A small press stands on a vertical mast, and the mast must be fixed to a horizontal tie behind it. This piece joins the two where they cross.

Both are 20 × 20 mm slotted profiles for M5, their long edges bevelled by 1 mm. Take the crossing of their centre lines, seen from the front, as datum. The mast's back face looks at the tie's front face; you may set the gap between them up to 6 mm. The mast runs from 76 mm below the datum to 209 mm above. Brackets sit on the tie's front face from 32 mm outward on both sides.

The press pushes the mast upward with up to 125 N, along a line 32 mm in front of the mast's back face. The joint must be reachable with a hex key. Ten a year, for outdoor use.

The two profiles cross without touching, so one flat plate between them can take screws from both sides. I laser-cut it from 4 mm 5052.

- Two holes, 20 mm either side of centre, go into the tie from the front. The 9.5 mm heads clear the mast by 5 mm.
- Two more, 34 mm above and below, go into the mast from behind. They clear the tie by 19 mm, enough for a key.
- The outline is an octagon, 58 × 90 mm. Its half width of 29 mm stays 3 mm inside the brackets.

The push makes 125 × 32 = 4 N m. Over the mast's screws, 68 mm apart, that is 59 N each. The tie's screws prise about the edge of its flat face, 9 mm away, and the push acts 36 mm in front of that face: 125 × 36/9 = 500 N, or 250 N each. In the plate, across the tie's two holes, the stress is 59 × 34/125 = 16 MPa.

CAD program (FreeCAD, mm):

```python
"""Mast foot."""

import math
import FreeCAD as App
import Part
from FreeCAD import Vector

CLEAR = {3: 3.4, 4: 4.5, 5: 5.5, 6: 6.6, 8: 8.4}
FOOT_T, FOOT_SCREWS = 4, (20, 34)  # into the tie, into the mast


def polar(r, degrees):
    return Vector(r * math.cos(math.radians(degrees)), r * math.sin(math.radians(degrees)), 0)


def outline(points, thickness, radius):
    """A polygonal plate with rounded corners."""
    corners = [Vector(x, y, 0) for x, y in points]
    plate = Part.Face(Part.makePolygon(corners + corners[:1])).extrude(Vector(0, 0, thickness))
    upright = [e for e in plate.Edges if e.BoundBox.ZLength > thickness / 2]
    return plate.makeFillet(radius, upright)


def holes(d, places, depth):
    """Round cylinders at the places, to be cut from a plate."""
    return [Part.makeCylinder(d / 2, depth + 2, place - Vector(0, 0, 1)) for place in places]


def ring_of(r, count, start=0):
    return [polar(r, start + k * 360 / count) for k in range(count)]


w, h, b = FOOT_SCREWS[0] + 9, FOOT_SCREWS[1] + 11, 14
part = outline([(w, -b), (w, b), (b, h), (-b, h), (-w, b), (-w, -b), (-b, -h), (b, -h)], FOOT_T, 4)
part = part.cut(holes(CLEAR[5], ring_of(FOOT_SCREWS[0], 2) + ring_of(FOOT_SCREWS[1], 2, 90), FOOT_T))

result = part
Part.show(result)
```
